Six LEDs on a flat board need their side light turned forward through a clear lens. Datum: centre of the board's front face, Z forward. LEDs sit at X −24.5, 0 and 24.5, Y ±11. The lens's inner face is at Z 7.9, in a pocket about 87 mm wide, with guides 49 mm apart in height; the lens itself has 0.3 mm play a side. Two foam pads, 8 by 30 mm at X ±38.5, push the part forward off the board; they are 8 mm thick when free and are squeezed to 5.6 mm. The 1.6 mm board offers two 2.5 mm holes at (−38, −20) and (38, 20), with a metal floor beneath. The board carries live circuits on this face and runs warm. The user sees the part through the lens. We cannot vacuum metallise. Yearly need: 20,000.

With no vacuum metallising, the mirror has to be plated, so I mould the part in PC-ABS, which takes plating. The back is masked, and bare plastic faces the live board.

Six curved cups open from 9 mm at the LED to 16.5 mm at the mouth. Their rims bear on the lens at Z 7.9 and their feet stop 0.5 mm above the board, so the foam, not the circuit, carries the part. A 1.3 mm plate, 86.5 by 48.5 mm, joins them; its back is at Z 5.6, where the pads press. Between the cups the plate carries small pyramids at 2.8 mm pitch, 0.9 mm high, which end 0.1 mm short of the lens.

Two 2.1 mm pegs enter the board's holes with 0.2 mm play a side and stop 0.5 mm above the floor. They reach only 6.7 mm behind the plate, though, so on the free 8 mm pads they hang 1.3 mm off the board. As the lens presses the part home it can stray 0.25 mm in the pocket, in width and in height, and the lens 0.3 mm more: 0.55 mm each way, or 0.78 mm cornerwise. Flat tips could land beside their holes, so the last 0.8 mm of each peg tapers to a 0.5 mm tip, which finds its hole from up to 1 mm off. This also sets the plate's width: at 86 mm the part could stray 0.97 mm cornerwise, which leaves the tips almost nothing to spare. Cups, pyramids and pegs all draw along Z, so a plain two-part mould makes it.

The part in FreeCAD (millimetres):

```python
"""Reflector. X and Y are the brief's; Z 0 lies 19.1 mm behind the board's front face, so that face is at Z 19.1 here."""

import math

import FreeCAD as App
import Part
from FreeCAD import Vector

MOULD_DRAFT = 1.5
FLOOR_Z = 17.5
WINDOW_T = 2.5
LENS_FRONT = 29.5
LED_PITCH_X, LED_PITCH_Y = 24.5, 22
LEDS = [(i * LED_PITCH_X, j * LED_PITCH_Y / 2) for i in (-1, 0, 1) for j in (1, -1)]
BOARD_T, LED_BOARD_W, LED_BOARD_H, BOARD_R = 1.6, 85, 48, 3
LED_BOARD_TOP = FLOOR_Z + BOARD_T  # the board lies flat on the metal floor, on a film of heat paste
PEGS = [(-38, -20), (38, 20)]
PEG_D = 2.1
PEG_TIP_D, PEG_TIP_L = 0.5, 0.8  # the taper finds the board's 2.5 mm hole from up to 1 mm off
REFLECTOR_FRONT, REFLECTOR_T = LENS_FRONT - WINDOW_T, 1.3
CUP_RIM_D, CUP_MOUTH_D, CUP_HOLE_D, CUP_LAND, CUP_CURVE = 20.5, 16.5, 9, 0.6, 16
CUP_FOOT = LED_BOARD_TOP + 0.5  # clear of the board: two foam pads hold the cups' rims against the lens
PRISM_PITCH, PRISM_H, PRISM_COLUMNS, PRISM_ROWS = 2.8, 0.9, 30, 16
PLATE_FRONT = REFLECTOR_FRONT - 1
PLATE_BACK = PLATE_FRONT - REFLECTOR_T


def prism_ridges(count, length):
    """Roof-shaped ridges side by side; two crossed sets leave a field of pyramids."""
    crests = [((k - count) * PRISM_PITCH / 2, PLATE_FRONT + PRISM_H * (k % 2)) for k in range(2 * count + 1)]
    outline = crests + [(crests[-1][0], PLATE_BACK), (crests[0][0], PLATE_BACK), crests[0]]
    wire = Part.makePolygon([Vector(x, -length, z) for x, z in outline])
    return Part.Face(wire).extrude(Vector(0, 2 * length, 0))


def cup_arc(start, end):
    """Arc of radius CUP_CURVE that rises from start to end and bulges away from the cup's axis."""
    chord = end - start
    sagitta = CUP_CURVE - math.sqrt(CUP_CURVE**2 - (chord.Length / 2) ** 2)
    outward = Vector(chord.z, 0, -chord.x).normalize()
    return Part.Arc(start, (start + end) * 0.5 + outward * sagitta, end).toShape()


def reflector_cup():
    hole, mouth, rim = CUP_HOLE_D / 2, CUP_MOUTH_D / 2, CUP_RIM_D / 2
    foot, under = CUP_FOOT, PLATE_BACK
    inner = Part.makePolygon(
        [Vector(hole + REFLECTOR_T, 0, foot), Vector(hole, 0, foot), Vector(hole, 0, foot + CUP_LAND)]
    )
    outer = Part.makePolygon(
        [
            Vector(mouth, 0, REFLECTOR_FRONT),
            Vector(rim - 0.3, 0, REFLECTOR_FRONT),
            Vector(rim, 0, REFLECTOR_FRONT - 1.2),
            Vector(rim, 0, under),
            Vector(mouth + 0.7, 0, under),
        ]
    )
    bowl = cup_arc(Vector(hole, 0, foot + CUP_LAND), Vector(mouth, 0, REFLECTOR_FRONT))
    back = cup_arc(Vector(hole + REFLECTOR_T, 0, foot), Vector(mouth + 0.7, 0, under))
    profile = Part.Wire(inner.Edges + [bowl] + outer.Edges + [back])
    return Part.Face(profile).revolve(Vector(0, 0, 0), Vector(0, 0, 1), 360)


def rounded_rectangle(width, height, radius, z):
    x, y = width / 2 - radius, height / 2 - radius
    corners = [
        Part.makeCircle(radius, Vector(cx, cy, z), Vector(0, 0, 1), angle, angle + 90)
        for cx, cy, angle in ((x, y, 0), (-x, y, 90), (-x, -y, 180), (x, -y, 270))
    ]
    edges = []
    for corner, following in zip(corners, corners[1:] + corners[:1]):
        edges += [corner, Part.makeLine(corner.Vertexes[-1].Point, following.Vertexes[0].Point)]
    return Part.Wire(edges)


prisms = prism_ridges(PRISM_COLUMNS, LED_BOARD_W).common(
    prism_ridges(PRISM_ROWS, LED_BOARD_W).rotated(Vector(0, 0, 0), Vector(0, 0, 1), 90)
)

plate_w, plate_h = LED_BOARD_W + 1.5, LED_BOARD_H + 0.5
inset = (PLATE_FRONT - PLATE_BACK) * math.tan(math.radians(MOULD_DRAFT))
plate = Part.makeLoft(
    [
        rounded_rectangle(plate_w, plate_h, BOARD_R, PLATE_BACK),
        rounded_rectangle(plate_w - 2 * inset, plate_h - 2 * inset, BOARD_R - inset, PLATE_FRONT),
    ],
    True,
    True,
)

cup_openings = [
    Part.makeCylinder((CUP_RIM_D - 0.8) / 2, REFLECTOR_FRONT - CUP_FOOT, Vector(x, y, CUP_FOOT)) for x, y in LEDS
]

cup = reflector_cup()
cups = [cup.translated(Vector(x, y, 0)) for x, y in LEDS]

peg_z = FLOOR_Z + 0.5 + PEG_TIP_L
peg_l = PLATE_BACK - peg_z
peg_root_r = PEG_D / 2 + peg_l * math.tan(math.radians(0.5))
pegs = [Part.makeCone(PEG_D / 2, peg_root_r, peg_l, Vector(x, y, peg_z)) for x, y in PEGS]

peg_tips = [Part.makeCone(PEG_TIP_D / 2, PEG_D / 2, PEG_TIP_L, Vector(x, y, FLOOR_Z + 0.5)) for x, y in PEGS]

result = prisms.fuse(plate).cut(cup_openings).multiFuse(cups + pegs + peg_tips).removeSplitter()
Part.show(result)
```
